This is the top cover of a medical cart's base. It hides four castors and the mains wiring, is wiped with disinfectant, may have a foot set on it, and must slide under couches with 160 mm free; 250 are needed a year. From the column's axis at floor level, x rearward, a box 174 mm wide fills x -100 to 45. Behind it a tower stands on a steel foot, x 45 to 159 and 158 mm wide, which is lowered through the cover; the tower's own covers reach y ±90 as far back as x 101, then y ±80, drawing in to ±79 at x 158, and end at x 190. Castors stand at x -389 and 231, y ±175, with bolt heads up to z 102. Fixing is from below, out of a plate at z 92, at x -279 and 151, y ±154, into ABS bosses of 18 mm diameter that are made apart and glued to the cover's underside. Two steel ribs at y ±184, x -364 to 206, can be cut to meet its underside. A steel ballast plate lies at x 174 to 248, y ±140, with its top at z 107 and its screws at x 196 and 226. The cover's rim rests on the flange of a 3 mm tub that closes the base's sides.

The piece is wide, shallow and open below, about 783 x 468 mm. At 250 a year I vacuum-form it from 5 mm sheet and rout the outline and opening. It covers mains wiring, so the ABS is the V0 grade.

The top is a single crown of 1,750 mm radius, 144 mm high at its peak, which leaves 16 mm under the couch. The peak lies within the length of the opening, so spills run away from the opening's front and rear edges. Over the front castors the underside is still about 5 mm above the bolt heads.

The opening leaves 1.5 mm at the box's front and sides. Behind it narrows to 157 mm, so that it stays hidden: behind x 132 the tower's covers draw in to 158 mm, and an opening of 159 mm, which the foot needs at its present width, would lie bare by up to 0.5 mm on each side, where a spill can get in. The foot, at 158 mm, does not pass 157 mm, so I ask the tower's designer to narrow it to 156 mm, which leaves 0.5 mm a side. A spill can also get in through the 1.5 mm at the box's sides, since the top is level crosswise; once the box is fitted, a bead of silicone closes that gap. Over the toes the ribs carry a foot's weight, so the sheet needs none of its own there. Behind the tower they do not: they stand 368 mm apart and end at x 206, while the cover runs on to x 329, and a foot would press the sheet down onto the ballast, 4 to 16 mm below it. So I ask the frame's designer for two cross ribs of 6 mm steel, cut to meet its underside: one on the ballast at x 211, 280 mm long, and one on the plate at x 264, 340 mm long. Nor do the side ribs carry a foot beside the box and the tower: there the sheet runs on from them, 92 to 103 mm inward, to the opening's free edge, which a foot would bend down. In front of the box a strip 62 mm deep rests only on the tub's flange, and its free edge would bend down too. So I also ask for three more such ribs on the plate: two at y ±95, x -100 to 160, and one across at x -107, 190 mm long. The upper outer edge is rounded to 2 mm for hands and cloths. The front is notched between two toes.

CAD program (CadQuery, mm):

```python
"""Deck. The column's axis stands at x = -46, y = 0; z = 0 is the floor."""

import math
import cadquery as cq

DECK_TOP, DECK_APEX, DECK_RADIUS, DECK_T = 144, -110, 1750, 5
DECK = [(298, 0, 500), (244, 222, 14), (-110, 237, 4000), (-420, 226, 500), (-500, 212, 28), (-500, 146, 24), (-210, 96, 16)]
BOX_X = (-146, -1)
BOX_Y = 87


def outline(corners):
    """A closed wire through corners (x, y, radius)."""
    points = [cq.Vector(x, y) for x, y, _ in corners]
    wire = cq.Workplane("XY")
    for k, (here, corner) in enumerate(zip(points, corners)):
        a = (points[k - 1] - here).normalized()
        b = (points[(k + 1) % len(points)] - here).normalized()
        radius, half = corner[2], a.getAngle(b) / 2
        reach = radius / math.tan(half)
        start, end = here + a * reach, here + b * reach
        middle = here + (a + b).normalized() * (radius / math.sin(half) - radius)
        wire = wire.lineTo(start.x, start.y) if k else wire.moveTo(start.x, start.y)
        wire = wire.threePointArc((middle.x, middle.y), (end.x, end.y))
    return wire.close()


def mirrored(half):
    """The corners of one side (y >= 0), and those of the other."""
    return [*half, *[(x, -y, radius) for x, y, radius in half[::-1] if y]]


def deck_height(x, below=0):
    return DECK_TOP - DECK_RADIUS + math.sqrt((DECK_RADIUS - below) ** 2 - (x - DECK_APEX) ** 2)


def under_deck(below):
    """All that lies this far under the deck's crown."""
    start, apex, end = [(x, deck_height(x, below)) for x in (-570, DECK_APEX, 380)]
    return (
        cq.Workplane("XZ")
        .workplane(offset=-300)
        .moveTo(*start)
        .threePointArc(apex, end)
        .lineTo(380, 20)
        .lineTo(-570, 20)
        .close()
        .extrude(600)
    )


DECK_OPENING = mirrored([(116, 78.5, 4), (3, 78.5, 3.5), (3, BOX_Y + 1.5, 4), (BOX_X[0] - 1.5, BOX_Y + 1.5, 8)])  # behind the box it stays under the tower's covers; silicone seals the box's sides
DECK_EDGE = 2

deck = (
    outline(mirrored(DECK))
    .extrude(DECK_TOP + 10)
    .intersect(under_deck(0))
    .faces(">Z")
    .edges()
    .fillet(DECK_EDGE)
    .cut(under_deck(DECK_T))
    .cut(outline(DECK_OPENING).extrude(DECK_TOP + 10))
)

result = deck
```
